Each ear of the crusher's head has a spare opening for a slew line, normally unused. Design the piece that closes it and offers a G1/2 port with a passage right through, which a hexagon plug (27 mm across flats, 14 mm of thread) shuts until someone wants it.

Take the opening's axis and the ear's outer face as datum. The ear is 25 mm thick, with a 40 mm bore and four M10 threads on a 68 mm circle. A neighbouring round flange of 122 mm has its centre 108 mm away on the same face, so stay inside 94 mm diameter. The piece sees no oil pressure while plugged, only dust, rain and knocks. We need 120 a year.

This is a round cover with a thread in each end, so I turn it from C45 bar and then drill the screw holes. A 39.9 mm pilot, 25 mm long, centres it in the ear's 40 mm bore and ends flush with the ear's inner face. The flange is 90 mm across, which leaves 2 mm to the neighbouring flange, and 15 mm thick, with four 11 mm holes on the 68 mm circle.

A 40 mm boss rises to 28 mm above the ear. That puts the plug's seat 3 mm above the heads of the M10 socket screws, so a spanner swings freely over them. The G1/2 thread runs 18 mm deep from that face, 4 mm more than the plug needs, and its core drill goes right through. The outer edges have 1 mm chamfers, which also lead the pilot into its bore.

A second G1/2 thread, 16 mm deep from the pilot's end, takes the hose that leads a slew line on inside the head. A 10 mm pilot would centre the piece and close the opening too, but its port couldn't serve a slew line: the passage would end in a plain 19 mm hole, 15 mm short of the ear's inner face, with nothing to hold a hose, so the line's oil would pour into the head.

CAD program (build123d, mm):

```python
"""Spare flange. A plugged port for carriers whose slew lines come down behind the jaw lines."""

from itertools import groupby
from math import cos, radians, sin
from typing import NamedTuple
from build123d import *

LEAD_IN = 1
RUNNING = 0.1
SMALL_D = 90
SMALL_T = 15
SMALL_PCD = 68
SMALL_NECK = 40
G_HALF, G_PITCH = 20.955, 1.814  # G1/2 port
FOOT = (Align.CENTER, Align.CENTER, Align.MIN)
UP, DOWN = (0, 0, 1), (0, 0, -1)
COARSE = {8: 1.25, 10: 1.5, 12: 1.75, 16: 2}


def polar(radius, angle, centre=(0, 0)):
    return (centre[0] + radius * cos(radians(angle)), centre[1] + radius * sin(radians(angle)))


def circle_of(diameter, count, start=0, centre=(0, 0)):
    return [polar(diameter / 2, start + k * 360 / count, centre) for k in range(count)]


def half_section(*steps):
    """The section of a turned piece about z, through points (diameter, z)."""
    with BuildSketch(Plane.XZ) as sketch:
        with BuildLine():
            Polyline(*[(d / 2, z) for d, z in steps], close=True)
        make_face()
    return sketch.sketch


def rims(piece, diameter, *heights):
    """The round edges of that diameter at those heights."""
    rounds = piece.edges().filter_by(GeomType.CIRCLE)
    return [e for e in rounds if abs(2 * e.radius - diameter) < 0.01 and any(abs(e.arc_center.Z - z) < 0.01 for z in heights)]


class Drilling(NamedTuple):
    at: tuple
    along: tuple
    d: float  # of a tapped hole, the thread's major diameter
    depth: float
    thread: float = 0  # depth of the thread
    pitch: float = 0
    reamed: bool = False
    flat: bool = False  # its floor is a seat
    sink: float = 0  # diameter of the countersink
    pointed: bool = False  # the drill's point breaks into another passage

    @property
    def core(self):
        """The drill's diameter, in steps of 0.05."""
        return round((self.d - self.pitch) * 20) / 20


def tapped(at, along, d, thread, depth=None, pitch=None):
    pitch = pitch or COARSE[d]
    return Drilling(at, along, d, depth or thread + 3 * pitch, thread, pitch)


def drill(holes):
    """Cuts the holes in the piece that is being built."""
    for _, alike in groupby(holes, lambda hole: hole[2:]):
        hole, *others = alike
        with Locations(*[Plane(h.at, z_dir=h.along) for h in (hole, *others)]):
            Cylinder(hole.core / 2, hole.depth, align=FOOT, mode=Mode.SUBTRACT)
            if hole.thread:
                Cylinder(hole.d / 2, hole.thread, align=FOOT, mode=Mode.SUBTRACT)
            if hole.sink:
                Cone(hole.sink / 2, 0, hole.sink / 2, align=FOOT, mode=Mode.SUBTRACT)
            if hole.pointed:
                with Locations((0, 0, hole.depth)):
                    Cone(hole.core / 2, 0, 0.3 * hole.core, align=FOOT, mode=Mode.SUBTRACT)


SMALL_HOLES = [Drilling((*p, 0), UP, 11, SMALL_T) for p in circle_of(SMALL_PCD, 4)]
SPARE_PILOT_L, SPARE_BOSS_L = 25, 28  # the pilot ends flush with the ear's inner face
SPARE_PORT = [tapped((0, 0, SPARE_BOSS_L), DOWN, G_HALF, 18, SPARE_BOSS_L + SPARE_PILOT_L, G_PITCH)]
SPARE_HOSE_PORT = [tapped((0, 0, -SPARE_PILOT_L), UP, G_HALF, 16, 16, G_PITCH)]  # for the hose inside the head; the other port's drill runs through to it


def spare_flange_blank():
    pilot = SMALL_NECK - RUNNING
    with BuildPart() as blank:
        revolve(half_section((0, -SPARE_PILOT_L), (pilot, -SPARE_PILOT_L), (pilot, 0), (SMALL_D, 0), (SMALL_D, SMALL_T),
                             (SMALL_NECK, SMALL_T), (SMALL_NECK, SPARE_BOSS_L), (0, SPARE_BOSS_L)), Axis.Z)
        chamfer(rims(blank, pilot, -SPARE_PILOT_L) + rims(blank, SMALL_D, SMALL_T) + rims(blank, SMALL_NECK, SPARE_BOSS_L), LEAD_IN)
    return blank.part


with BuildPart() as flange:
    add(spare_flange_blank())
    drill(SPARE_HOSE_PORT + SPARE_PORT + SMALL_HOLES)

result = flange.part
```
